Condensate running off an incubator's glass door must be caught before it reaches the bench, and wiped out from above. In mm from the cabinet's middle (x), its front frame (y, forward negative) and the bench (z), the shut pane's lower edge runs from x -243 to 259 at y -10 to -15, z 162, and the frame offers M4 threads at x -245 and 225, z 75. Separate 1 mm end plates close the part and stand on the base at z 26.5, with the door's cable passing underneath; the space ends at the outer door's edge at z 89, the door hinge at x 264, and a plinth at x -314 and y -66, and 2,000 a year are needed to stand water and 70% ethanol.

Water may stand here for days, and paint would lift at a scratch. So the trough is plain 304, 1 mm thick, laser-cut and bent to a U that is open along the top for wiping.

It runs from x -305 to 261, past both ends of the pane. With its end plate on, it stops 2 mm short of the hinge. It is 62 mm wide, from the frame to 4 mm behind the plinth. The rim at z 82 leaves 7 mm under the outer door.

The two 5 mm screw holes are in the rear wall only, 13 mm above the underside. Water can stand 9.5 mm deep before it reaches them: 60 x 9.5 x 566 mm, or 0.32 litre.

At 20 mm high, the trough has its underside at z 62. That leaves 35.5 mm above the base for the cable.

The model, in build123d:

```python
"""Trough. Catches what drips off the glass.
x and y from its own middle, z from its underside; this origin lies at x -22, y -31, z 62 in the cabinet."""

from build123d import *

SHEET = 1
TROUGH_X, TROUGH_L, TROUGH_W, TROUGH_H, TROUGH_TOP = -22, 566, 62, 20, 82
TROUGH_SCREWS = [(x, TROUGH_TOP - 7) for x in (-245, 225)]
CUT = Mode.SUBTRACT


def bent(t, r, *corners):
    """Section of bent sheet: one face runs through the corners, the metal lies to its left; r inside the bends."""
    face = [Vector(c) for c in corners]
    left = [(b - a).normalized().rotate(Axis.Z, 90) for a, b in zip(face, face[1:])]
    back = [p + (m + n) * t / (1 + m.dot(n)) for p, m, n in zip(face, [left[0], *left], [*left, left[-1]])]
    with BuildSketch() as section:
        Polygon(*face, *reversed(back), align=None)
        for k, radius in enumerate(r if isinstance(r, tuple) else [r] * (len(face) - 2), 1):
            inside, outside = (back[k], face[k]) if left[k - 1].cross(left[k]).Z > 0 else (face[k], back[k])
            fillet(section.vertices().sort_by_distance(inside)[0], radius)
            fillet(section.vertices().sort_by_distance(outside)[0], radius + t)
    return section.sketch


def holes(points, d):
    with BuildSketch() as pattern:
        with Locations(*points):
            Circle(d / 2)
    return pattern.sketch


a = TROUGH_W / 2
with BuildPart() as trough:
    with BuildSketch(Plane.YZ):
        add(bent(SHEET, SHEET, (-a, TROUGH_H), (-a, 0), (a, 0), (a, TROUGH_H)))
    extrude(amount=TROUGH_L / 2, both=True)
    with BuildSketch(Plane.XZ):
        add(holes([(x - TROUGH_X, z - TROUGH_TOP + TROUGH_H) for x, z in TROUGH_SCREWS], 5))
    extrude(amount=-TROUGH_W, mode=CUT)

result = trough.part
```
